This is the front right corner post of a laser cabinet, and the place where the user's fingers get behind the door. The door has no handle.

Datum is on the floor under the cabinet's centre, x right, y to the rear. The post stands between two decks, from z 187 to 893. Its outside follows their edge: along the front at y −437 to x 328, across the cut-off corner to x 368, y −397, then rearward, with corners rounded to 12 mm. The door is flush with the front and ends at x 292. The side panel begins at y −373. A 20 mm shelf rail meets the post's inside at y −378, z 590 to 610.

The post carries about 300 N, and a 60 N catch holds the door. A separate cup closes the space behind the fingers. The frame is coated after assembly. Quantity: 150 a year.

With 300 N to carry, 2 mm sheet is ample, so the hand decides the shape. I cut the post from DC01 and bend it twice by 45°, with a 10 mm inside radius to give the 12 mm outside. It starts at x 294, 2 mm from the door, and ends at y −374, 1 mm before the panel.

The grip is a notch in the front edge, 19 mm deep. With the door's gap that gives the fingers 21 mm. It runs from z 379 to 697 with slanting ends and is at full depth for 242 mm, so a gloved hand finds it, standing or stooping. Left square, as cut, its edges could cut a bare finger, so both are deburred and rounded to 0.5 mm before the post is welded in and coated. Of the sheet's 2 mm, 1 mm stays flat between the rounds.

At the notch 15 mm of the front face remains, plus the slanting and side faces: about 184 mm² of steel, or 1.6 MPa. The door-side corners at top and bottom are cut off by 10 × 14 mm.

The part in CadQuery (millimetres):

```python
"""Grip post."""

import math
import cadquery as cq

HX = 368
HY = 437
NOSE = 40
CORNER_R = 12
FRAME_T = 2
LEDGE_T = 4
BODY_Z = (183, 897)
POST_Z = (BODY_Z[0] + LEDGE_T, BODY_Z[1] - LEDGE_T)
DOOR_X = 294
SIDE_Y = (-374, 392)
GRIP_NOTCH = (19, 379, 697, 38)  # depth, bottom, top, slant
GRIP_ROUND = 0.5  # on the notch's front and rear edges, for bare fingers


def right_corners(inset=0):
    x, y, nose = HX - inset, HY - inset, NOSE - inset * (2 - math.sqrt(2))
    return [(x - nose, -y), (x, nose - y)]


def post():
    """The front right corner post."""
    outer = [(DOOR_X, -HY), *right_corners(), (HX, SIDE_Y[0])]
    inner = [(DOOR_X, FRAME_T - HY), *right_corners(FRAME_T), (HX - FRAME_T, SIDE_Y[0])]
    body = (
        cq.Workplane("XY", origin=(0, 0, POST_Z[0]))
        .polyline(outer + inner[::-1])
        .close()
        .extrude(POST_Z[1] - POST_Z[0])
    )
    for inset in (0, FRAME_T):
        for x, y in right_corners(inset):
            bend = cq.selectors.NearestToPointSelector((x, y, sum(POST_Z) / 2))
            body = body.edges(bend).fillet(CORNER_R - inset)
    return body


deep, low, high, slant = GRIP_NOTCH
cutouts = (
    cq.Workplane("XZ", origin=(0, 5 - HY, 0))
    .polyline([(DOOR_X, low), (DOOR_X + deep, low + slant), (DOOR_X + deep, high - slant), (DOOR_X, high)])
    .close()
    .polyline([(DOOR_X, POST_Z[1] - 14), (DOOR_X + 10, POST_Z[1]), (DOOR_X, POST_Z[1])])
    .close()
    .polyline([(DOOR_X, POST_Z[0]), (DOOR_X + 10, POST_Z[0]), (DOOR_X, POST_Z[0] + 14)])
    .close()
    .extrude(10)
)

# The notch's long edges; those across the sheet are only as long as it is thick
result = (
    post()
    .cut(cutouts)
    .edges()
    .filter(lambda e: low < e.Center().z < high and e.Center().x < DOOR_X + deep + 1 and e.Length() > 2 * FRAME_T)
    .fillet(GRIP_ROUND)
)
```
